On the 10 mm output shaft of a gear motor, this part drives a bronze wheel of 26 teeth, normal module 1.5 and 9.3 degree right-hand helix, 29 mm away at a right angle, and must slow it 13 times. Measured along the motor's axis from the wheel's centre, the shaft ends at −10 mm and has a 3 mm cross hole at +21 mm, and the motor's foot begins at +38 mm. It is lowered into place through a 24 mm hole, then runs in grease at up to 660 rpm while the wheel delivers up to 10 Nm; 4,000 a year.

26 teeth slowed 13 times means two starts. The wheel's pitch diameter is 39.5 mm, so 29 mm between axes leaves 18.5 mm for the worm, and with two starts that gives the 9.3 degree lead. The thread's tips reach 21.5 mm and pass the 24 mm hole. Its root is 14.3 mm across, which leaves 2.1 mm of wall over the bore.

The thread is 24 mm long, centred on the wheel. Above it a plain 14 mm hub, 16 mm long, takes a 3 mm pin through the shaft's cross hole. The pin carries the torque and also the thrust, 10 Nm / 19.8 mm = 505 N.

Steel sliding on bronze wants a hard, smooth flank. The worm is turned and threaded from C45 bar, the thread is induction hardened to 52 HRC and polished, and the bore is ground.

The model, in CadQuery:

```python
"""Worm. z runs toward the motor from the thread's lower end; the wheel's centre is at z = 12."""

import math
import cadquery as cq

WORM_MODULE, WORM_STARTS, WORM_D, WORM_DEDENDUM, WORM_L, WORM_HUB, WORM_HUB_L, WORM_PIN = 1.5, 2, 18.5, 2.1, 24, 14, 16, 33
WHEEL_HELIX = math.degrees(math.asin(WORM_STARTS * WORM_MODULE / WORM_D))
WHEEL_MODULE = WORM_MODULE / math.cos(math.radians(WHEEL_HELIX))
WORM_PITCH = math.pi * WHEEL_MODULE
WORM_LEAD = WORM_STARTS * WORM_PITCH
MOTOR_SHAFT = 10


tip, root, flank = WORM_D / 2 + WORM_MODULE, WORM_D / 2 - WORM_DEDENDUM, math.tan(math.radians(20))
half = lambda r: WORM_PITCH / 4 + 0.1 + (r - WORM_D / 2) * flank
groove = (
    cq.Workplane("XZ")
    .polyline([(root, -half(root)), (tip + 0.5, -half(tip + 0.5)), (tip + 0.5, half(tip + 0.5)), (root, half(root))])
    .close()
    .sweep(cq.Wire.makeHelix(WORM_LEAD, WORM_LEAD, WORM_D / 2), isFrenet=True)
)

worm = (
    cq.Workplane("XZ")
    .lineTo(tip, 0)
    .lineTo(tip, WORM_L)
    .lineTo(WORM_HUB / 2 + 0.8, WORM_L)
    .tangentArcPoint((-0.8, 0.8))
    .lineTo(WORM_HUB / 2, WORM_L + WORM_HUB_L)
    .lineTo(0, WORM_L + WORM_HUB_L)
    .close()
    .revolve(360, (0, 0, 0), (0, 1, 0))
)
for k in range(-WORM_STARTS, 6):
    worm = worm.cut(groove.translate((0, 0, k * WORM_PITCH)))
worm = worm.cut(cq.Workplane("XY").circle(MOTOR_SHAFT / 2).extrude(WORM_L + WORM_HUB_L))
worm = worm.cut(cq.Workplane("YZ", origin=(0, 0, WORM_PIN)).circle(3 / 2).extrude(WORM_HUB, both=True))

result = worm
```
